- Carries focus slide, focus drive, turret and head of a school microscope; a cover closes its back. 30,000 a year, dry classrooms.
- Datum: x = 0 on the optical axis, forward positive; z = 0 at the foot, on the base.
- Base: four M4 screws from below at x −68.3, y ±15.5 and x −91.3, y ±10.
- Slide: 60° dovetail, bed at x −54, 30.6 mm wide there, up to z 75.
- Gib on the slide's +y side: two M2.5 set screws from that side, x −50.7, z 17.5 and 51.5.
- Rack on the slide's back: 6 mm wide at y −7.6, reaching 10 mm behind the bed and up to z 49.7.
- Stop plate on z 75: two 2.9 mm tapping screws from above, x −57.5, y ±12.
- Focus sleeve: 18 mm, crosswise at x −74.5, z 41; an M4 set screw from behind holds it.
- Gear axle: 5 mm, lengthwise at y 3, z 25.4; gears 21 mm across.
- Turret: M18 clamp on the optical axis, between faces at z 124 and 128.5.
- Head ring: 50.4 mm, seat at z 156, three M2.5 screws on radius 18.7.
- Back cover: two M2.5 screws from behind on y 0, at x −94.5, z 29.5 and x −86, z 127.5.
- Load: 100 N down, 98.5 mm in front of the bed.

The load puts 100 N × 98.5 mm = 9.9 N m into the dovetail, while bores and bed must keep their places to hundredths. That asks for metal. At 30,000 a year a die pays, so the arm is die-cast in A380 aluminium, machined on its seats and painted.

The column is hollow from behind, with side walls of about 2.2 mm and more. The gear pocket opens through the foot, so its core draws downward, and the same core forms the rough dovetail, which is then milled. The sleeve's bore is reamed through both side walls in one pass, which keeps them in line.

The arm's neck hangs only some 60 mm above the stop plate's seat, too little for a drill and its chuck. The gear pocket's core therefore also forms the two 2.5 mm pilot holes, at the top of flutes in the pocket's front wall. Tapping screws cut their own thread there.

CAD program (FreeCAD, mm):

```python
"""Arm. Here z = 0 lies 50.5 below the foot, so each z is the brief's plus 50.5."""

import FreeCAD as App
import Part
from FreeCAD import Vector
from math import atan2, copysign, cos, degrees, hypot, radians, sin, tan

UP, DOWN, FRONT, BACK, FAR, NEAR = Vector(0, 0, 1), Vector(0, 0, -1), Vector(1, 0, 0), Vector(-1, 0, 0), Vector(0, 1, 0), Vector(0, -1, 0)
SIDES = (-1, 1)
PITCH = {2.5: 0.45, 4: 0.7}
DRAFT = 1
slope = lambda angle: tan(radians(angle))
polar = lambda r, angle: (r * cos(radians(angle)), r * sin(radians(angle)))
level = lambda z: App.Placement(Vector(0, 0, z), App.Rotation())
upright = lambda y: App.Placement(Vector(0, y, 0), App.Rotation(FRONT, 90))  # x stays, y points up, the normal to -y
RIDGE_Z = 50.5
ARM_FACE, ARM_HALF, ARM_BAND, ARM_TOP, BLOCK_Z = -47, 18.5, 1.5, 204, 128.5
ARM_BACK = [(-98, 46), (-111.3, ARM_TOP, 59), (-8, ARM_TOP)]
ARM_BAY = [(-8, 191.5), (-77, 191.5, 36), (-72, BLOCK_Z, 9), (ARM_FACE, BLOCK_Z), (ARM_FACE, 46)]
BAND_FRONT = [(0, 192.5), (-79, 192.5, 37), (-70.5, 93, 60), (-43.5, 46), (0, 46)]
BAND_BACK = [(-105, 114), (-94.5, 77, 150), (-81.5, 46), (-120, 46), (-120, 114)]
CUP_D, CUP_TOP, CUP_WAIST, CUP_Z, CUP_FLOOR = 50.4, 206.5, 191.2, 174.5, 179
CHANNEL_Z, CHANNEL_END, CHANNEL_HALF = 58, -55, 15  # the arm is hollow from behind
CHANNEL = [(-89, CHANNEL_Z + 0.4), (-89, 125.5, 2), (-75.3, 126, 2), (-80.2, 194, 39), (-18, 195.5), (-18, 200.5), (CHANNEL_END, 201.4), (CHANNEL_END, 230), (-140, 230), (-140, CHANNEL_Z - 1.4)]
COVER_SEATS = [(-94.5, 80), (-86, 178)]
POCKET_FRONT, POCKET_BACK, POCKET_HALF, POCKET_TOP = -57, -85, 15.5, 123.5
ARM_SCREWS = [(x, y * s) for x, y in ((-68.3, POCKET_HALF), (-91.3, 10)) for s in SIDES]
BED_X = -54
DOVETAIL_HALF = 15.3
DOVETAIL_ANGLE = 60
DOVETAIL_RUN = 1 / slope(DOVETAIL_ANGLE)
GIB_X = -50.7
GIB_SCREWS = (68, 102)
STOP_PLATE_BACK = -61.5
STOP_PLATE_T = 3
STOP_PLATE_Z = BLOCK_Z - STOP_PLATE_T
STOP_PLATE_SCREWS, PILOT_D, PILOT_Z, PILOT_BOSS, PILOT_FLUTE = [(-57.5, 12 * s) for s in SIDES], 2.5, 118.5, 6, 2.7
BED_DRAFT = 0.6  # of the flutes behind the dovetail's bed
STOCK = 0.4  # by which the cores run past the machined faces
FOCUS_X, FOCUS_Z = -74.5, 91.5
MODULE = 0.8
WORM_D = 12
WHEEL_TEETH = 24
PINION_TEETH = 21
GEAR_Y, GEAR_Z = 3, FOCUS_Z - (WORM_D + MODULE * WHEEL_TEETH) / 2
AXLE_D = 5
STAGE_UP = 3.7
SLEEVE_D = 18
RACK_Y = GEAR_Y - MODULE * PINION_TEETH / 2
RACK_H = 6
RACK_Z = (58, 96.5)
RACK_MID = RACK_Y + MODULE - RACK_H / 2
TILT = 25
APEX_Z = 199.5
SHOULDER = 42
SEAT_DEPTH = 1.2
DISH_D = 57
RIM_H = 3.6
DISH_T = 4.3
cone_z = lambda d: d / 2 * slope(TILT) - (SHOULDER + SEAT_DEPTH) / cos(radians(TILT))
JOINT_Z = cone_z(DISH_D) + RIM_H
CLAMP_THREAD = (18, 0.75)
RING_SCREWS = [polar(18.7, a) for a in (60, 180, 300)]


def outline(place, points, inset=0):
    """A polygon of (x, y) or (x, y, corner radius), with its sides moved inward by inset."""
    corners = [Vector(*p[:2]) for p in points]
    sides = list(zip(corners, corners[1:] + corners[:1]))
    ways = [(b - a).normalize() for a, b in sides]
    shift = copysign(inset, inset * sum(a.cross(b).z for a, b in sides))
    stops = []
    for p, corner, before, after in zip(points, corners, ways[-1:] + ways[:-1], ways):
        bend = before.cross(after).z
        corner = corner + (after - before) * (shift / bend)
        stop = [corner]
        if len(p) > 2:
            r = p[2] - copysign(1, bend) * shift
            half = abs(bend) / (1 + before.dot(after))  # the tangent of half the turn
            middle = corner + (after - before).normalize() * (r * (hypot(1, half) - 1))
            stop = [corner - before * (r * half), middle, corner + after * (r * half)]
        stops.append([place.multVec(v) for v in stop])
    edges = []
    for stop, following in zip(stops, stops[1:] + stops[:1]):
        if len(stop) > 1:
            edges.append(Part.Arc(*stop).toShape())
        edges.append(Part.LineSegment(stop[-1], following[0]).toShape())
    return Part.Wire(edges)


def rectangle(x0, x1, y0, y1, *radius):
    return [(x0, y0, *radius), (x1, y0, *radius), (x1, y1, *radius), (x0, y1, *radius)]


def prism(points, place, length):
    """Extrudes an outline along the normal of its placement."""
    return Part.Face(outline(place, points)).extrude(place.Rotation.multVec(Vector(0, 0, length)))


def drafted(points, place, length, taper, inset=0):
    """Lofts an outline to its drafted end, with sharp corners kept sharp; a negative taper widens it."""
    end = place.multiply(level(length))
    return Part.makeLoft([outline(place, points, inset), outline(end, points, inset + length * slope(taper))], True, True)


def pin(at, way, d, length, draft=0):
    """A round boss or hole of diameter d at `at`, which widens along `way` by its draft."""
    if draft:
        return Part.makeCone(d / 2, d / 2 + length * slope(draft), length, Vector(*at), way)
    return Part.makeCylinder(d / 2, length, Vector(*at), way)


def tapped(at, along, d, depth):
    pitch = PITCH[d]
    drill = pin(at, along, round((d - pitch) * 20) / 20, depth + 1.5 * pitch + 0.1)
    return drill.fuse(pin(at, along, d, depth))


def channel():
    """The hollow behind the arm, drawn toward -x."""
    walls = [(x, s * (CHANNEL_HALF + (CHANNEL_END - x) * slope(1.5))) for x, s in ((-150, -1), (0, -1), (0, 1), (-150, 1))]
    core = prism(CHANNEL, upright(30), 60).common(prism(walls, level(0), 250))
    edges = []
    for edge in core.Edges:
        c = edge.CenterOfMass
        if abs(c.y) > 10 and CHANNEL[0][0] - 1 < c.x < -30 and c.z < 198:
            edges.append(edge)
    core = core.makeFillet(1.2, edges)
    core = core.cut(pin((0, 0, CUP_Z), UP, CUP_D + 0.6, 40))
    for x, z in COVER_SEATS:
        core = core.cut(pin((x, 0, z), FRONT, 6, 25, 1.5))
    return core


def dovetail(x0, x1, y0, y1):
    """A section between two dovetail flanks that stand at y0 and y1 on the bed."""
    return [(x, y - s * (x - BED_X) * DOVETAIL_RUN) for x, y, s in ((x0, y0, -1), (x1, y0, -1), (x1, y1, 1), (x0, y1, 1))]


def pocket():
    """The gear pocket, the slot for the rack and the stop plate's pilot holes, all drawn downward."""
    foot_z = RIDGE_Z - 1
    core = drafted(rectangle(POCKET_BACK, POCKET_FRONT, -POCKET_HALF, POCKET_HALF, 6), level(foot_z), POCKET_TOP - foot_z, DRAFT)
    for x, y in ARM_SCREWS[:2]:
        post = pin((x, y, foot_z), UP, 7, 80, DRAFT)
        core = core.cut(post.rotated(Vector(x, y, 0), UP, copysign(90, y)))
    core = core.fuse(drafted(rectangle(POCKET_FRONT - 3, BED_X + 3, RACK_MID - 4.3, RACK_MID + 4.3), level(foot_z), RACK_Z[1] + STAGE_UP + 1 - foot_z, DRAFT))
    half, r = PILOT_FLUTE / 2, PILOT_D / 2
    flute = [(-PILOT_BOSS, -half), (half, -half, r), (half, half, r), (-PILOT_BOSS, half)]
    for x, y in STOP_PLATE_SCREWS:  # a boss hangs from the roof, and a flute in the front wall leads up to its hole
        core = core.cut(pin((x, y, PILOT_Z), UP, PILOT_BOSS, POCKET_TOP - PILOT_Z, 2 * DRAFT))
        downward = App.Placement(Vector(x, y, PILOT_Z), App.Rotation(FRONT, 180))
        core = core.fuse(drafted(flute, downward, PILOT_Z - foot_z, -BED_DRAFT))
        core = core.fuse(pin((x, y, PILOT_Z), UP, PILOT_D, STOP_PLATE_Z + STOCK - PILOT_Z, -0.5))
    return core


def cup_room():
    profile = [(45, CUP_TOP + STOCK), (44, 193), (25, CUP_FLOOR), (17.5, CUP_FLOOR), (17.2, CUP_Z), (0, CUP_Z), (0, CUP_TOP + STOCK)]
    points = [Vector(-d / 2, 0, z) for d, z in profile]
    room = Part.Face(Part.makePolygon(points + points[:1])).revolve(Vector(0, 0, 0), UP, 360)
    for x, y in RING_SCREWS:
        rib = App.Placement(Vector(x, y, CUP_FLOOR), App.Rotation(UP, degrees(atan2(y, x))))
        room = room.cut(drafted(rectangle(-3.5, 8, -3.5, 3.5, 3.3), rib, CUP_TOP + STOCK - CUP_FLOOR, 1.5))
    return room


def arm_casting():
    arm = drafted(ARM_BACK + ARM_BAY, upright(0), ARM_HALF, 1.5)
    # the raised band that sweeps down past the knobs
    band = drafted(ARM_BACK + ARM_BAY, upright(-ARM_HALF), ARM_BAND, 35, ARM_HALF * slope(1.5))
    for points in (BAND_FRONT, BAND_BACK):
        band = band.cut(drafted(points, upright(-ARM_HALF), ARM_BAND, -35))
    arm = arm.fuse(band).fuse(pin((FOCUS_X, -ARM_HALF - ARM_BAND, FOCUS_Z), FAR, 30, ARM_BAND + 0.5, 30))
    arm = arm.fuse(arm.mirror(Vector(0, 0, 0), FAR))
    waist = Vector(CUP_D / 2, 0, CUP_WAIST)
    bowl = Part.Arc(Vector(12.3, 0, CUP_Z), Vector(20.4, 0, 181.4), waist).toShape()
    rest = Part.makePolygon([waist, Vector(CUP_D / 2, 0, CUP_TOP), Vector(0, 0, CUP_TOP), Vector(0, 0, CUP_Z), Vector(12.3, 0, CUP_Z)])
    cup = Part.Face(Part.Wire([bowl] + rest.Edges)).revolve(Vector(0, 0, 0), UP, 360)
    # flat that clears the turret
    flat = pin((0, 0, JOINT_Z + DISH_T + 0.3), DOWN, 50, 5).rotated(Vector(0, 0, 0), FAR, -TILT).translated(Vector(0, 0, APEX_Z))
    return arm.fuse(cup).cut(flat).cut(channel()).cut(pocket()).cut(cup_room())


ARM_HOLES = [pin((FOCUS_X, -ARM_HALF - ARM_BAND, FOCUS_Z), FAR, SLEEVE_D, 42), pin((BED_X, GEAR_Y, GEAR_Z), BACK, AXLE_D - 0.02, 38),
             pin((0, 0, CUP_FLOOR), DOWN, CLAMP_THREAD[0] + 0.1, 6), tapped((CHANNEL[0][0], 0, FOCUS_Z), FRONT, 4, 6.2),
             *[tapped((x, y, RIDGE_Z), UP, 4, 9.6) for x, y in ARM_SCREWS], *[tapped((x, y, CUP_TOP), DOWN, 2.5, 7) for x, y in RING_SCREWS],
             *[tapped((GIB_X, ARM_HALF, z), NEAR, 2.5, 6.7) for z in GIB_SCREWS], *[tapped((x, 0, z), FRONT, 2.5, 5) for x, z in COVER_SEATS]]

arm = arm_casting()
arm = arm.cut(Part.makeBox(400, 100, RIDGE_Z, Vector(-200, -50, 0)))
arm = arm.cut(prism(dovetail(BED_X, -45, -DOVETAIL_HALF, DOVETAIL_HALF), level(0), BLOCK_Z + 1))
arm = arm.cut(Part.makeBox(-40 - STOP_PLATE_BACK, 50, 5, Vector(STOP_PLATE_BACK, -25, STOP_PLATE_Z)))
for hole in ARM_HOLES:
    arm = arm.cut(hole)

result = arm.removeSplitter()
Part.show(result)
```
